Spatter flies up at a laser head's cover glass. We want a flat sheet of air across the beam to throw it aside; design the nozzle body.

The beam's axis is the datum, with Z 0 at the underside of the window holder. Two 6 mm rods hang from the holder at X ±19, Y 24, and carry the nozzle. A shield closes the space at Z -64. The beam is at most 16 mm wide here, and the glass 25 mm.

Air comes through an M5 elbow, 15 mm high, with a 2.5 mm bore, which should enter from above. A flat steel lip, 2 mm thick, closes the nozzle from below, held by M3 screws at X ±9, Y 28.3. The height on the rods should be adjustable. Air costs money, so do not waste it. 300 a year.

An even sheet of air needs a slit that is tighter than everything before it. The slit is 28 mm wide, more than the glass, and 0.15 mm high: 4.2 mm², against 4.9 mm² in the elbow. A chamber of 28 × 6 mm, 9 mm deep, spreads the air before it gets there.

So thin a slit cannot be cut into a closed block. It is milled as a shallow step in the underside, and the flat lip closes it. A 2 mm land between chamber and edge guides the air toward the beam.

The body is 6061-T6, milled and anodised, 52 × 15.5 × 22 mm. Its front stands 16.5 mm from the axis, 8.5 mm clear of the beam. Two reamed holes slide on the rods, and an M4 screw clamps each one, so the height can be set. With the top at Z -19, the elbow fits under the holder.

The part in CadQuery (millimetres):

```python
"""Cross jet. The beam's axis stands at X 156, Y 0 here, and the underside of the window holder at Z -180."""

import math
import cadquery as cq

PITCH = 0.5  # M3
TAP_DRILL = 2.5
RUN_OUT = 2  # pitches of drilled hole under a thread
BEAM = (156, 0)
JET_TOP = -199
JET_LOW = -221
HEAD_FRONT = 32
SLIT_WIDE, SLIT_GAP, LIP_SCREWS = 28, 0.15, [(BEAM[0] + u, 28.3) for u in (-9, 9)]  # the slit is wider than the glass and tighter than its feed
RODS = [(BEAM[0] + u, 24) for u in (-19, 19)]
ROD_D = 6

piece = cq.Workplane("XY", origin=(BEAM[0], 16.5, JET_LOW)).box(
    52, HEAD_FRONT - 16.5, JET_TOP - JET_LOW, centered=(True, False, False)
)

top = cq.Workplane("XY", origin=(0, 0, JET_TOP))
rods = top.pushPoints(RODS).circle((ROD_D + 0.03) / 2).extrude(JET_LOW - JET_TOP)
air = top.center(BEAM[0], 21.5).circle(5 / 2).extrude(-14)
clamps = (
    cq.Workplane("XZ", origin=(0, HEAD_FRONT, 0))
    .pushPoints([(x, JET_LOW + 5) for x, _ in RODS])
    .circle(4 / 2)
    .extrude(HEAD_FRONT - 25)
)
plenum = (
    cq.Workplane("XY", origin=(BEAM[0], 21.5, JET_LOW))
    .box(SLIT_WIDE, 6, 9, centered=(True, True, False))
    .edges("|Z")
    .fillet(2.9)
)
slit = (
    cq.Workplane("XY", origin=(BEAM[0], 19, JET_LOW))
    .box(SLIT_WIDE, 11, SLIT_GAP, centered=(True, True, False))
    .edges("|Z")
    .fillet(2.9)
)
piece = piece.cut(rods).cut(air).cut(clamps).cut(plenum).cut(slit)

# lip screws: thread, run-out and drill point
r, core, end = 3 / 2, TAP_DRILL / 2, 7.5
floor = end + RUN_OUT * PITCH
lip = (
    cq.Workplane("XZ")
    .polyline([
        (0, 0), (r, 0), (r, end), (core, end), (core, floor),
        (0, floor + core * math.tan(math.radians(20))),
    ])
    .close()
    .revolve(360, (0, 0, 0), (0, 1, 0))
)
for x, y in LIP_SCREWS:
    piece = piece.cut(lip.translate((x, y, JET_LOW)))

result = piece
```
